The terminal box of a palletizer hangs on the outside of its fence, and this part joins the two: the box's back measures 360 x 300 mm, with four 6.6 mm holes at 290 x 240 mm in a wall 5 mm thick, and the fence offers two upright bars of 25 mm square tube with 1.5 mm walls, 100 mm to either side of the box's middle. Filled, the box weighs about 9 kg, and a heavy plug is pulled from its side now and then; its screws go in from inside the box, so that nobody has to reach into the cell through the fence, whose 175 mm gaps would let an arm in. Forty are needed a year, for a dusty hall.

The box's holes lie 145 mm from its middle and the bars only 100, so something has to reach past the bars. A flat S235 plate of 360 x 300 x 6 mm does it. It is welded to both bars and covers the whole back of the box, so no dust collects on a ledge between them.

Four M6 threads are tapped straight into the plate at 290 x 240 mm, so the box can be fitted and removed from outside alone. The 6 mm gives six turns of thread, enough for a 9 kg box. A 12 mm screw passes the 5 mm wall and comes out 1 mm behind the plate, where there is free space: the bars end 112.5 mm from the middle.

The plate overhangs each bar by 67.5 mm, which is short enough to need no ribs. The corners have 8 mm radii.

The part in CadQuery (millimetres):

```python
"""Box plate."""

import cadquery as cq

BOX = (360, 300, 120)
BOX_PLATE_T = 6
BOX_SCREWS = (290, 240)

w = BOX[0]
h = BOX[1]
t = BOX_PLATE_T
r = 8

result = (
    cq.Workplane("XY")
    .rect(w, h)
    .extrude(t)
    .edges("|Z")
    .fillet(r)
    .faces(">Z")
    .workplane(origin=(0, 0, t))
    .rarray(*BOX_SCREWS, 2, 2)
    .hole(6)
)
```
